The tip of a soft bending finger has to press on the flat plate of a force gauge, at any angle from straight to about 80°. Your part closes the tip's clamp and makes that contact.

z = 0 is the joint with the clamp plate, the finger is above, and x points to the side it curls toward. The clamp plate is 4 mm thick and 14 mm wide in x. It has an oval pocket of 11.6 × 15.6 mm, long side in y, open to 3 mm deep. In it lies a rubber flange, 2 mm thick, to be squeezed by 0.4 mm. The flange's hollow neck, 5 × 9 mm inside, ends at z = 5 and must be filled. Two M1.6 × 10 screws with nuts come through at y = ±11, past ears of 2 mm.

The finger's underside is at x = 9.8, from z = 6 up. The finger's mount comes out to x = 19.4, and an upright gauge plate must clear it by 5 mm. The force is 1.85 N. Keep it light. Ten a year.

A ball touches a flat plate at one point whatever the angle, so the lever to the gauge stays known. I make it 14.5 mm across with its centre at x = 18.6. It reaches x = 25.9, which clears the mount by 6.5 mm, and it stays about 3.5 mm from the finger's underside.

The other half is the seat. A spigot 1.4 mm high fits the clamp plate's pocket with 0.15 mm of play all round and leaves 1.6 mm for the flange. An oval plug, 5 mm tall, fills the neck so that it can't fold inward and slip out. The ears are 2 mm thick, in notches 7 mm wide that let a spanner at the nuts.

With 1.85 N to carry, a 5 mm stem is ample, and it flares to 9.6 mm where it meets the seat. Printed resin makes all this one light piece without a mould. It is printed spigot upward, so that no support marks the faces that close on the clamp plate and the flange. They needn't seal, as the neck is blind and holds no air. The supports mark the ball's underside instead, where it touches the gauge near 80°, so that is sanded smooth.

CAD program (FreeCAD, mm):

```python
"""Ball piece. Closes the tip's clamp; the ball bears on a force gauge."""

import math

import FreeCAD as App
import Part
from FreeCAD import Vector

NECK_W, NECK_L, NECK_WALL, SOCKET_DEPTH = 8, 12, 1.5, 4  # hollow oval connecting ends, which also clock the finger
FLANGE_T = 2
FLANGE_LEAD = 0.5
FLANGE_SQUEEZE = 0.4
CLAMP_W, CLAMP_T = 14, 4
CLAMP_L, CLAMP_OVAL, CLAMP_CORNER_R = 28, 33, 2  # an ellipse, cut short at the ears
BALL_SEAT_EDGE_R = 1.4
CLAMP_SCREW_Y = 11  # a PH0 driver passes the finger's side
EAR_T = 2
NUT_NOTCH_W = 7  # lets a spanner at the nut
LIP_T = 1
POCKET_OUT = 1.8  # round the neck; the squeezed flange fills 85% of it
PRINT_PLAY = 0.3
LEAD_IN, JOINT_BREAK = 0.3, 0.2
SPIGOT_H = CLAMP_T - LIP_T - FLANGE_T + FLANGE_SQUEEZE
PLUG_H = CLAMP_T - LIP_T - FLANGE_T + SOCKET_DEPTH
STEM_D = 5
FLARE_FROM, FLARE_TO = 5, 10  # the stem's root
FLARE_W = 12
BALL_D, BALL_X = 14.5, 18.6
CLAMP_SCREW = (1.6, 10, 3.2, 1.3)
CLEARANCE = {1.6: 1.8, 2: 2.4, 5: 5.5}
CLAMP_HOLES = [(0, j * CLAMP_SCREW_Y) for j in (-1, 1)]


def edges_at(shape, z):
    """The edges that lie at height z."""
    return [e for e in shape.Edges if all(abs(v.Z - z) < 1e-5 for v in e.Vertexes)]


def neck_outline(out=0):
    """The oval of a connecting end, so much larger all round."""
    r = NECK_W / 2 + out
    y = (NECK_L - NECK_W) / 2
    return Part.Face(Part.Wire([
        Part.LineSegment(Vector(r, -y, 0), Vector(r, y, 0)).toShape(),
        Part.Arc(Vector(r, y, 0), Vector(0, y + r, 0), Vector(-r, y, 0)).toShape(),
        Part.LineSegment(Vector(-r, y, 0), Vector(-r, -y, 0)).toShape(),
        Part.Arc(Vector(-r, -y, 0), Vector(0, -y - r, 0), Vector(r, -y, 0)).toShape(),
    ]))


def clamp_outline():
    a, b, r = CLAMP_OVAL / 2, CLAMP_W / 2, CLAMP_CORNER_R
    end = CLAMP_L / 2

    # where the corner's arc touches the ellipse
    low, high = 0, math.asin(end / a)
    for _ in range(60):
        t = (low + high) / 2
        normal = math.atan2(b * math.sin(t), a * math.cos(t))
        if a * math.sin(t) - r * math.sin(normal) < end - r:
            low = t
        else:
            high = t
    px, py = b * math.cos(t), a * math.sin(t)
    cx = px - r * math.cos(normal)
    middle = (normal + math.pi / 2) / 2
    mx, my = cx + r * math.cos(middle), end - r + r * math.sin(middle)

    ellipse = Part.Ellipse(Vector(0, a, 0), Vector(-b, 0, 0), Vector(0, 0, 0))
    half = [
        Part.Arc(ellipse, 1.5 * math.pi - t, 1.5 * math.pi + t).toShape(),
        Part.Arc(Vector(px, py, 0), Vector(mx, my, 0), Vector(cx, end, 0)).toShape(),
        Part.LineSegment(Vector(cx, end, 0), Vector(-cx, end, 0)).toShape(),
        Part.Arc(Vector(-cx, end, 0), Vector(-mx, my, 0), Vector(-px, py, 0)).toShape(),
    ]
    other = [e.rotated(Vector(0, 0, 0), Vector(0, 0, 1), 180) for e in half]
    return Part.Face(Part.Wire(half + other))


def clamp_body(thickness, edge_r, notch_w):
    """An oval plate from z = 0 up, with a screw hole in an open notch at each end."""
    plate = clamp_outline().extrude(Vector(0, 0, thickness))
    plate = plate.makeFillet(edge_r, edges_at(plate, thickness))
    plate = plate.makeChamfer(JOINT_BREAK, edges_at(plate, 0))
    for x, y in CLAMP_HOLES:
        plate = plate.cut(Part.makeCylinder(CLEARANCE[CLAMP_SCREW[0]] / 2, thickness + 2, Vector(x, y, -1)))

    r = notch_w / 2
    y, y_out = CLAMP_SCREW_Y, CLAMP_SCREW_Y + CLAMP_T
    notch = Part.Face(Part.Wire([
        Part.LineSegment(Vector(r, y, EAR_T), Vector(r, y_out, EAR_T)).toShape(),
        Part.LineSegment(Vector(r, y_out, EAR_T), Vector(-r, y_out, EAR_T)).toShape(),
        Part.LineSegment(Vector(-r, y_out, EAR_T), Vector(-r, y, EAR_T)).toShape(),
        Part.Arc(Vector(-r, y, EAR_T), Vector(0, y - r, EAR_T), Vector(r, y, EAR_T)).toShape(),
    ])).extrude(Vector(0, 0, thickness))
    plate = plate.cut(notch)
    return plate.cut(notch.rotated(Vector(0, 0, 0), Vector(0, 0, 1), 180))


def seat(thickness, edge_r):
    """The other half of a clamp, below z = 0; its spigot centres the clamp plate, and its plug fills the finger's neck."""
    body = clamp_body(thickness, edge_r, NUT_NOTCH_W).rotated(Vector(0, 0, 0), Vector(1, 0, 0), 180)
    spigot = neck_outline(POCKET_OUT - PRINT_PLAY / 2).extrude(Vector(0, 0, SPIGOT_H))
    spigot = spigot.makeChamfer(LEAD_IN, edges_at(spigot, SPIGOT_H))
    plug = neck_outline(-NECK_WALL).extrude(Vector(0, 0, PLUG_H))
    plug = plug.makeChamfer(FLANGE_LEAD, edges_at(plug, PLUG_H))
    return body.fuse(spigot).fuse(plug).removeSplitter()


def plate_room():
    """What the stem leaves free for the clamp plate."""
    oval = Part.Ellipse(
        Vector(0, CLAMP_OVAL / 2 + PRINT_PLAY, 0), Vector(-CLAMP_W / 2 - PRINT_PLAY, 0, 0), Vector(0, 0, 0)
    )
    return Part.Face(Part.Wire(oval.toShape())).extrude(Vector(0, 0, CLAMP_T))


along_x = App.Rotation(Vector(1, 1, 1), 120)  # x to y, y to z, z to x

flare = Part.Wire(Part.Ellipse(
    Vector(0, (STEM_D / 2 - CLAMP_T) / 2, 0), FLARE_W / 2, (STEM_D / 2 + CLAMP_T) / 2 - JOINT_BREAK
).toShape())
flare.Placement = App.Placement(Vector(FLARE_FROM, 0, 0), along_x)
stem = Part.Wire(Part.makeCircle(STEM_D / 2))
stem.Placement = App.Placement(Vector(FLARE_TO, 0, 0), along_x)
ball = Part.makeSphere(BALL_D / 2)
ball.Placement = App.Placement(Vector(BALL_X, 0, 0), along_x)

part = Part.makeLoft([flare, stem], True, False)
part = part.fuse(Part.Face(stem).extrude(Vector(BALL_X - FLARE_TO, 0, 0)))
part = part.fuse(ball).removeSplitter()
# where the stem meets the ball
root = [e for e in part.Edges if all(FLARE_TO + 0.1 < v.X < BALL_X - 0.1 for v in e.Vertexes)]
part = part.makeFillet(STEM_D / 4, root)
part = part.cut(plate_room())
part = part.fuse(seat(CLAMP_T, BALL_SEAT_EDGE_R))

result = part.removeSplitter()
Part.show(result)
```
